Inside an electrostatic spray gun, one part leads coating powder from the hose connector to the nose and also pulls the gun's housing together with about 200 N. From the housing's rear face, an 11 mm ring nut and then the hose connector screw on behind, the connector's 4 mm soft washer lying between 19.1 and 23.1 mm back; the nose piece's thread starts 248 mm ahead and ends at 263 mm, and all these threads are M14 x 1. A 100 kV unit comes within 8 mm of the axis, the connector's bore is 9 mm, and 480 guns are built a year.

Powder path and tie rod share one axis, so a threaded tube does both. It must insulate beside the 100 kV unit, which rules out metal; I use acetal tube, faced and threaded on a lathe.

The outside is 14 mm, the size of the threads, and leaves 1 mm to the high-voltage unit. The 10 mm bore is slightly wider than the connector's 9 mm, so powder meets no narrowing.

At the thread's root, about 12.8 mm, the section is 50 mm². The 200 N pull gives 4 MPa, low for acetal.

It is 282 mm long and ends 20 mm behind the housing, where it squeezes the 4 mm washer to 3.1 mm. The rear thread is 24 mm long for nut and connector, the front one 16 mm for the nose. Chamfers of 0.7 mm start both.

The model, in FreeCAD:

```python
"""Powder tube. Its rear end lies at z = 0 and the nose toward +z, so the housing's rear face is at z = 20. In POWDER_X that face is at -60."""

import FreeCAD as App
import Part
from FreeCAD import Vector

POWDER_D = 14
POWDER_BORE = 10
POWDER_X = (-80, 202)

outside = POWDER_D
bore = POWDER_BORE
length = POWDER_X[1] - POWDER_X[0]
edge = 0.7

part = Part.makeCylinder(outside / 2, length)
part = part.makeChamfer(edge, [e for e in part.Edges if isinstance(e.Curve, Part.Circle)])
part = part.cut(Part.makeCylinder(bore / 2, length))

result = part
Part.show(result)
```
